- Inboard half of the aileron on a survey drone's removable right wing panel.
- Datum: hinge axis at the panel's inboard end; mm outboard and aft.
- Hinge: a 2 mm rod that runs 4.1° forward toward the tip. Swing ±20° in a round cove of radius 7.8.
- Wing's trailing edge: 59 behind the hinge at the datum, 57 at 116 out; 4.4 below the hinge all along.
- Fixed hinge knuckles fill the cove from 1 to 13 and 68 to 95 out.
- Inboard neighbour: a short aileron stub that stays on the fixed wing and ends 0.4 short of the datum. A 2 mm rod, square to the aircraft's centreline, ties it to this piece; the rod lies 16.4 aft, 1.7 below the hinge, and runs on 139 out.
- Outboard neighbour: the driven half, joined at 116 out.
- Load: 0.04 N·m about the hinge, from this piece and the stub.
- 60 a year; sun and dust.

No servo touches this half. It must pass 0.04 N·m to the driven half and turn freely, and above all be light. A closed, hollow section is stiff in twist, so I make a 0.8 mm shell in sintered PA12, with a 0.9 mm rib at the inboard end.

The nose is round about the hinge, radius 7.2 mm. It keeps 0.6 mm from the cove at every angle. Flat flanks run to a trailing edge of radius 0.6 mm. Two notches clear the knuckles by 0.4 mm at their ends.

Both rods run in sleeves with 2.2 mm bores. Long thin bores trap powder, so each sleeve has a 1.2 mm slot along it. Chamfers at the ends and in the notches guide the rod in from one part to the next.

The outboard end is open, and its wall thickens to 1 mm to be bonded to the driven half. The inboard end stops 0.4 mm inside the panel, so that it clears the stub.

The model, in CadQuery:

```python
"""Right inner aileron.

Built as the left one, with x outboard from the aircraft's centreline, y aft and z up from the wing's chord plane, then mirrored to -x.
The brief's datum, on the hinge axis at the panel's inboard end, is at (-396, 523.6, 4.4) in the result.
"""

import math
import cadquery as cq

WALL = 0.8  # sintered nylon
POWDER_SLOT = 1.2  # along each long thin sleeve, to let the powder out
RIB = 0.9
SEAM_WALL = 1.0
EDGE_R = 0.6  # trailing edges
SLIDE = 0.2  # on diameter, round rods and tubes
LEAD_IN = 0.5  # chamfer of a rod's end and of the mouth of its bore
# Each line is (y at x = 0, sweep)
TRAILING = (617, -5)
HINGE = (552, -4.1)
HINGE_Z = 4.4
FLAP_NOSE = 7.2  # radius of the control surface's round nose
FLAP_ROD = (540, 0)  # the rod that ties the flap's segments
FLAP_ROD_Z = 2.7
PANEL_JOINT = 396
AILERON_SEAM = 512
AILERON_ROD_X = (375, 535)
STUB_KNUCKLE, SHORT_KNUCKLE, KNUCKLE_L, KNUCKLE_X = (387, 16), (403, 12), 27, 477.5
HINGE_D, COVE_GAP = 2, 0.6


def about(half, middle=0):
    return middle - half, middle + half


def block(at, x, y, z):
    """A box between limits."""
    return (
        cq.Workplane(at)
        .transformed(offset=(x[0], y[0], z[0]))
        .box(x[1] - x[0], y[1] - y[0], z[1] - z[0], centered=False)
    )


def peg(at, d, length):
    """A cylinder along the frame's x axis."""
    return cq.Solid.makeCylinder(d / 2, length, at.origin, at.xDir)


def lead_in(at, way, d, x=0, size=LEAD_IN):
    """Chamfers the mouth of a bore that starts at x and runs that way."""
    axis = at.xDir * way
    start = at.toWorldCoords((x, 0, 0)) - axis * size
    return cq.Solid.makeCone(d / 2 + 2 * size, d / 2 - size, 3 * size, start, axis)


def flare(at, way, d):
    """Leaves in a room a bell on the mouth of a thin sleeve, which carries its lead-in."""
    axis = at.xDir * way
    return cq.Solid.makeCone(d / 2 + 1.1, d / 2 - 0.1, 3.6, at.origin - axis * 1.2, axis)


def swept(line, x):
    return line[0] + x * math.tan(math.radians(line[1]))


def frame_at(line, z, x):
    angle = math.radians(line[1])
    return cq.Plane(
        origin=(x, swept(line, x), z),
        xDir=(math.cos(angle), math.sin(angle), 0),
        normal=(0, 0, 1),
    )


def hinge_at(x):
    """A frame on the hinge line, with its x along the line."""
    return frame_at(HINGE, HINGE_Z, x)


def flap_rod_at(x):
    return frame_at(FLAP_ROD, FLAP_ROD_Z, x)


def flap_section(x, inset=0):
    """A round nose about the hinge and flat flanks to the trailing edge."""
    nose = cq.Vector(swept(HINGE, x), HINGE_Z)
    tail = cq.Vector(swept(TRAILING, x) - EDGE_R, 0)
    aft = (tail - nose).normalized()
    up = cq.Vector(-aft.y, aft.x)
    lean = (FLAP_NOSE - EDGE_R) / (tail - nose).Length
    big, small = FLAP_NOSE - inset, EDGE_R
    if inset:
        small = 0.35
        tail = tail - aft * ((inset + small - EDGE_R) / lean)
    top, low = (aft * lean + up * (side * math.sqrt(1 - lean**2)) for side in (1, -1))
    start, flank_end = nose + top * big, tail + low * small
    return (
        cq.Workplane("YZ", origin=(x, 0, 0))
        .moveTo(start.x, start.y)
        .threePointArc(nose - aft * big, nose + low * big)
        .lineTo(flank_end.x, flank_end.y)
        .threePointArc(tail + aft * small, tail + top * small)
        .close()
        .val()
    )


def loft(sections):
    return cq.Workplane(obj=cq.Solid.makeLoft(sections, True))


def flap(rib, mouth, notches, tie):
    """A hollow segment of a control surface, shut at one end, with slotted sleeves for its hinge pin and its tie rod."""
    depth, bore = FLAP_NOSE + COVE_GAP, HINGE_D + SLIDE
    hinge, rod = hinge_at(rib - 10), flap_rod_at(tie[0] - 5)
    sleeve, pin_run, tie_run = bore + 2 * WALL, mouth - rib + 20, tie[1] - tie[0] + 10

    pin_sleeve = (
        block(hinge, (0, pin_run), (-10, 0), about(WALL / 2))
        .union(peg(hinge, sleeve, pin_run))
        .cut(block(hinge, (0, pin_run), (0, sleeve), about(POWDER_SLOT / 2)))
    )
    rod_sleeve = (
        block(rod, (0, tie_run), about(WALL / 2), about(10))
        .union(peg(rod, sleeve, tie_run))
        .cut(block(rod, (0, tie_run), (0, sleeve), about(POWDER_SLOT / 2)))
    )

    # places and walls along the room, from the rib to the open end
    stations = [
        (rib + RIB, WALL),
        (mouth - (2 * SEAM_WALL + 0.1), WALL),
        (mouth - (SEAM_WALL - 0.1), SEAM_WALL),
        (mouth + 1, SEAM_WALL),
    ]
    room = loft([flap_section(x, inset) for x, inset in stations])
    room = room.cut(pin_sleeve).cut(rod_sleeve)
    for line_at in (hinge_at, flap_rod_at):
        room = room.cut(flare(line_at(mouth), -1, sleeve))
    for x, length in notches:
        room = room.cut(
            block(hinge_at(x), about(length / 2 + 0.4 + RIB), (-20, depth + WALL), about(20))
        )

    segment = loft([flap_section(x) for x in (rib, mouth)]).cut(room)
    for x, length in notches:
        segment = segment.cut(
            block(hinge_at(x), about(length / 2 + 0.4), (-20, depth), about(20))
        )
    segment = segment.cut(peg(hinge, bore, pin_run)).cut(peg(rod, bore, tie_run))
    for line_at in (hinge_at, flap_rod_at):
        for x, inward in ((rib, 1), (mouth, -1)):
            segment = segment.cut(lead_in(line_at(x), inward, bore))
    for x, length in notches:
        for side in (1, -1):
            segment = segment.cut(
                lead_in(hinge_at(x), side, bore, x=side * (length / 2 + 0.4))
            )
    return segment


NOTCHES = [
    (
        (STUB_KNUCKLE[0] - STUB_KNUCKLE[1] / 2 + SHORT_KNUCKLE[0] + SHORT_KNUCKLE[1] / 2) / 2,
        SHORT_KNUCKLE[0] - STUB_KNUCKLE[0] + (STUB_KNUCKLE[1] + SHORT_KNUCKLE[1]) / 2,
    ),
    (KNUCKLE_X, KNUCKLE_L),
]


def inner_aileron():
    return flap(PANEL_JOINT + 0.4, AILERON_SEAM, NOTCHES, AILERON_ROD_X)


result = inner_aileron().mirror("YZ")
```
